The motor of an underwater gripper needs a dry housing, closed by a plug at each end. Depths from each end face.

- Length between the plugs' shoulders: 160 mm. The motor's mount inside is 29.6 mm across.
- Front plug: M33 x 1 thread to 9 mm; a sealing land of 30.92 mm from 9.5 to 17.2 mm, with a 27 x 2 O-ring in a 27.9 mm groove from 13 to 15.6 mm.
- Rear plug: the same land and ring, but a plain 32.9 mm shoulder in front. It carries a cable and must not be turned. Two M3 cap screws with 5.5 mm heads, on opposite sides 5 mm from the end, lock it.
- Held outside by a 36 mm clamp.
- Sea water at 100 m, 1 MPa.
- Ten a year.

The clamp fixes the outside at 36 mm and the motor's mount wants more than 29.6 inside. A 30 mm bore leaves a 3 mm wall. At 1 MPa that is 18/3 = 6 MPa of hoop stress, so 6061 tube has ample strength. It is turned, and hard anodised against sea water and scratches.

Each end has a 31 mm seal bore from 12.5 to 19 mm deep. That squeezes the O-ring by about a fifth. The seal lies inboard of the front thread, so the thin wall there, 1.5 mm and at the thread's relief 1.35 mm, has sea on both sides. The ring must pass under the thread uncut. On its plug it stands 27.9 + 2 x 2 = 31.9 mm across, and 32.06 mm with a cord of 2.08. The crests of an M33 x 1 thread may be as narrow as 31.92 mm, 0.14 mm too tight for the thick cord, so the thread's core is bored to 32.1 to 32.15 mm, still within 6H. The lead-ins of both seal bores open to 32.2 mm and run from 11 to 12.5 mm deep, where the groove is still 0.5 mm further in. Lead-ins that open to 31.8 mm would catch even the 31.9 mm ring. The model below shows the thread at its full 33 mm, so the core's size must stand on the drawing.

The rear mouth is a plain 33 mm bore, since that plug is pushed in. Two 5.6 mm holes through its wall take the screws' heads, which act as pegs.

CAD program (CadQuery, mm):

```python
"""Gripper barrel, along z: its front end face is at z = -46 and its rear one at z = -206."""

import cadquery as cq

GRIPPER_D = 36
HEAD_SHOULDER = -46
BARREL_END = -206
BARREL_THREAD = 33  # M33 x 1 in front, shown at its major diameter: bore its core to 32.1 to 32.15, so that the O-ring passes uncut
BARREL_SEAL = 31
CAP_DOWEL_Z, DOWEL_HOLE = BARREL_END + 5, 5.6  # for the heads of the two M3 screws that peg the rear plug: place and hole


def barrel_mouth(end, way, threaded):
    """The bore at either end of the barrel, as diameters and heights, thread relief included."""
    def z(far):
        return end + way * far
    if threaded:
        lead_in = [(BARREL_THREAD, z(0)), (BARREL_THREAD, z(9)), (BARREL_THREAD + 0.3, z(9)), (BARREL_THREAD + 0.3, z(11))]
    else:
        lead_in = [(BARREL_THREAD + 0.6, z(0)), (BARREL_THREAD, z(0.3)), (BARREL_THREAD, z(11))]
    # The seal bore's lead-in opens wider than the O-ring on its plug, which stands up to 32.06 across.
    return [*lead_in, (BARREL_SEAL + 1.2, z(11)), (BARREL_SEAL, z(12.5)), (BARREL_SEAL, z(19)), (GRIPPER_D - 6, z(20))]


FRONT_MOUTH, REAR_MOUTH = barrel_mouth(HEAD_SHOULDER, -1, True), barrel_mouth(BARREL_END, 1, False)
BARREL = [
    (GRIPPER_D - 0.8, HEAD_SHOULDER), (GRIPPER_D, HEAD_SHOULDER - 0.4),
    (GRIPPER_D, BARREL_END + 0.4), (GRIPPER_D - 0.8, BARREL_END),
    *REAR_MOUTH, *FRONT_MOUTH[::-1],
]

barrel = (
    cq.Workplane("XZ")
    .polyline([(d / 2, z) for d, z in BARREL])
    .close()
    .revolve(360, (0, 0, 0), (0, 1, 0))
)

# One drilling across the barrel makes both screw seats.
cap_seats = (
    cq.Workplane("XZ", origin=(0, 0, CAP_DOWEL_Z))
    .circle(DOWEL_HOLE / 2)
    .extrude(GRIPPER_D, both=True)
)

result = barrel.cut(cap_seats)
```
